Please design the carrier that holds the first drive in a robot's base. Depths are from its top face, which is flush with the base.

It sits in a 203 mm bore on a ledge 17 mm down (170 mm bore), over eight M6 threads and a 6 mm dowel on a 184 mm circle. Set screws press on its rim 6 mm down. The drive's body is 116 mm across; its 134 mm flange bears 12 mm down, with eight M5 screws and a 6 mm dowel on a 125 mm circle.

A loose steel stop ring, 12 mm thick and 159 to 171 mm across, turns in the top, 0.5 mm proud. Its three jaws, evenly spaced and 10° wide, reach in to 136 mm and swing 8° each way on to urethane buffers, 24° long and 10 mm high. A pin pushes it round by a tab in line with one jaw; the two sweep out to 194 mm across, 4 mm deep. With the arm at zero the pin stands 40° anticlockwise of the ledge's dowel, seen from above, and the flange's dowel 157.5°; the arm turns 180° each way. A seal needs a step at the rim, 199 mm across and 3 mm deep. An overrun gives 760 N m. We need 60 a year.

Most of this is concentric, and the drive must sit true, so I turn it from 6061-T6 and mill only the pockets.

The plate is 17 mm thick to fill the base's recess. A hub below it lengthens the 116 mm drive bore to 15 mm, and gives the M5 threads depth under the flange. The flange recess is 135 mm across.

The stop ring runs in a groove 11.5 mm deep, with 5.5 mm of metal left under its outer edge. Three pockets take its jaws and buffers. They break into the flange recess, which gives the urethane somewhere to bulge. In an overrun each jaw brings about 760/(3 × 0.074) = 3.4 kN.

The pin's sweep crosses the M6 screws, so a track 4.5 mm deep runs over them and their heads sink 0.5 mm below its floor. That still leaves 6 mm under each head.

The part in CadQuery (millimetres):

```python
"""Base deck. z points up from the base's foot, so the top face lies at z = 200; x points at the ledge's dowel."""

import math
import cadquery as cq

PITCH = {3: 0.5, 4: 0.7, 5: 0.8, 6: 1, 8: 1.25, 16: 2}
CLEAR = {3: 3.4, 4: 4.5, 5: 5.5, 6: 6.6, 8: 9, 16: 17.5}
COUNTERBORE = {3: 6.5, 4: 8, 5: 10, 6: 11}
BASE_H = 200
DECK_D = 203
DECK_T = 17
SPLASH_T = 1
RIM_GROOVE = (199, 207, 3)  # for the seal at the rim, a V-ring; half in the deck and half in the base: bore, diameter, depth
BASE_SEAM = BASE_H + SPLASH_T
LEDGE_BORE = 170
DECK_PCD = 184
DECK_GRIP = 6
DECK_PLAY = 0.25
NOSE = 3  # the output collar stands so far out of its drive

# the drive that the deck holds; mount_dowel: d, length
LARGE = dict(body_d=116, mount_d=134, mount_pcd=125, mount_m=5, mount_n=8, mount_t=6, mount_screw=16, mount_dowel=(6, 12), z_front=10)
LARGE["z_mount"] = LARGE["z_front"] + LARGE["mount_t"]

JAWS = 3
BASE_PIN = (10, 24)
BASE_PIN_PCD = 183
BASE_PIN_ANGLE = 40
BASE_PIN_TRACK = (195.5, 4.5)  # the pin and the ring's tab run in this shallow step of the groove, over the deck's screws: diameter and depth
BASE_DOG = (BASE_PIN_PCD - BASE_PIN[0], BASE_PIN_PCD + BASE_PIN[0], round(2 * math.degrees(math.asin(BASE_PIN[0] / BASE_PIN_PCD)), 2))
# track: diameters of the groove; band: of the ring; tab, jaw: the diameter that it reaches, and its angle;
# dog: diameters and angle; buffer: thickness and angle
BASE_STOP = dict(depth=11.5, track=(158.4, 171.6), band=(159, 171), tab=(194, 10), jaw=(136, 10), dog=BASE_DOG, buffer=(10, 24))
BASE_STOP["swing"] = (BASE_STOP["tab"][1] + BASE_STOP["dog"][2]) / 2
BASE_STOP["pocket"] = BASE_STOP["jaw"][1] + 2 * (BASE_STOP["swing"] + BASE_STOP["buffer"][1])


def broken(points, edge=0.3):
    """A half section (diameter, z) with a chamfer on each outer corner, as points (radius, z)."""
    corners = [cq.Vector(d / 2, z, 0) for d, z in points]
    out = []
    for before, here, after in zip(corners[-1:] + corners[:-1], corners, corners[1:] + corners[:1]):
        a, b = here - before, after - here
        square = abs(a.normalized().dot(b.normalized())) < 0.1
        if square and a.cross(b).z > 0 and min(a.Length, b.Length) > 2.4 * edge:
            out += [here - a.normalized() * edge, here + b.normalized() * edge]
        else:
            out.append(here)
    return [(p.x, p.y) for p in out]


def blind_hole(d, depth, core, deep):
    """The cutter of a tapped or reamed hole, with the drill that goes before it. Its mouth is at the origin."""
    return (
        cq.Workplane("XZ")
        .polyline([(0, 0), (d / 2, 0), (d / 2, -depth), (core / 2, -depth), (core / 2, -deep), (0, -deep - 0.182 * core)])
        .close()
        .revolve(360, (0, 0, 0), (0, 1, 0))
    )


DECK_FLOOR, DECK_STEP = BASE_SEAM + NOSE - LARGE["z_mount"], BASE_H - RIM_GROOVE[2]
DECK_PROFILE = broken(
    [
        (LARGE["body_d"], DECK_FLOOR - 15),
        (LARGE["mount_d"] + 4, DECK_FLOOR - 15),
        (LARGE["mount_d"] + 4, DECK_FLOOR - 10),
        (LEDGE_BORE - 4, BASE_H - DECK_T),
        (DECK_D - DECK_PLAY, BASE_H - DECK_T),
        (DECK_D - DECK_PLAY, DECK_STEP),
        (RIM_GROOVE[0], DECK_STEP),
        (RIM_GROOVE[0], BASE_H),
        (LARGE["mount_d"] + 1, BASE_H),
        (LARGE["mount_d"] + 1, DECK_FLOOR),
        (LARGE["body_d"], DECK_FLOOR),
    ],
    0.4,
)
DECK_WEB = DECK_T - BASE_PIN_TRACK[1]  # under the stop pin's track

deck = cq.Workplane("XZ").polyline(DECK_PROFILE).close().revolve(360, (0, 0, 0), (0, 1, 0))

# the ring's track
stop_z = BASE_H - BASE_STOP["depth"]
track = (
    cq.Workplane("XY", origin=(0, 0, stop_z))
    .circle(BASE_STOP["track"][1] / 2)
    .circle(BASE_STOP["track"][0] / 2)
    .extrude(BASE_STOP["depth"])
)
deck = deck.cut(track)

# pockets for the ring's jaws and buffers, each open to the track and to the bore
pocket_r = sum(BASE_STOP["track"]) / 4
half = math.radians(BASE_STOP["pocket"] / 2)
pocket = (
    cq.Workplane("XY", origin=(0, 0, stop_z))
    .moveTo(0, 0)
    .lineTo(pocket_r * math.cos(half), -pocket_r * math.sin(half))
    .threePointArc((pocket_r, 0), (pocket_r * math.cos(half), pocket_r * math.sin(half)))
    .close()
    .extrude(BASE_STOP["depth"])
)
for k in range(JAWS):
    deck = deck.cut(pocket.rotate((0, 0, 0), (0, 0, 1), BASE_PIN_ANGLE + 180 + 360 * k / JAWS))

# track of the stop pin
pin_track = (
    cq.Workplane("XY", origin=(0, 0, BASE_H))
    .circle(BASE_PIN_TRACK[0] / 2)
    .circle(BASE_STOP["band"][1] / 2)
    .extrude(-BASE_PIN_TRACK[1])
)
deck = deck.cut(pin_track)

# for the drive's screws, and the dowel that clocks it
tap_d, tap_depth = LARGE["mount_m"], LARGE["mount_screw"] - LARGE["mount_t"] + 1.5
tap = blind_hole(tap_d, tap_depth, tap_d - PITCH[tap_d], tap_depth + 2 * PITCH[tap_d])
tap = tap.translate((LARGE["mount_pcd"] / 2, 0, DECK_FLOOR))
for k in range(LARGE["mount_n"]):
    deck = deck.cut(tap.rotate((0, 0, 0), (0, 0, 1), 360 * k / LARGE["mount_n"]))

ream_d, ream_depth = LARGE["mount_dowel"][0], LARGE["mount_dowel"][1] - LARGE["mount_t"] + 0.2
ream = blind_hole(ream_d, ream_depth, ream_d - 0.2, ream_depth + 0.8)
ream = ream.translate((LARGE["mount_pcd"] / 2, 0, DECK_FLOOR))
deck = deck.cut(ream.rotate((0, 0, 0), (0, 0, 1), 180 - 180 / LARGE["mount_n"]))

# for the deck's own screws, and the ledge's dowel
web_top = cq.Workplane("XY", origin=(0, 0, BASE_H - BASE_PIN_TRACK[1]))
deck = (
    deck.copyWorkplane(web_top)
    .polarArray(DECK_PCD / 2, 22.5, 360, 8)
    .cboreHole(CLEAR[6], COUNTERBORE[6], DECK_WEB - DECK_GRIP)
)
deck = deck.copyWorkplane(web_top).pushPoints([(DECK_PCD / 2, 0)]).hole(6)

result = deck
```
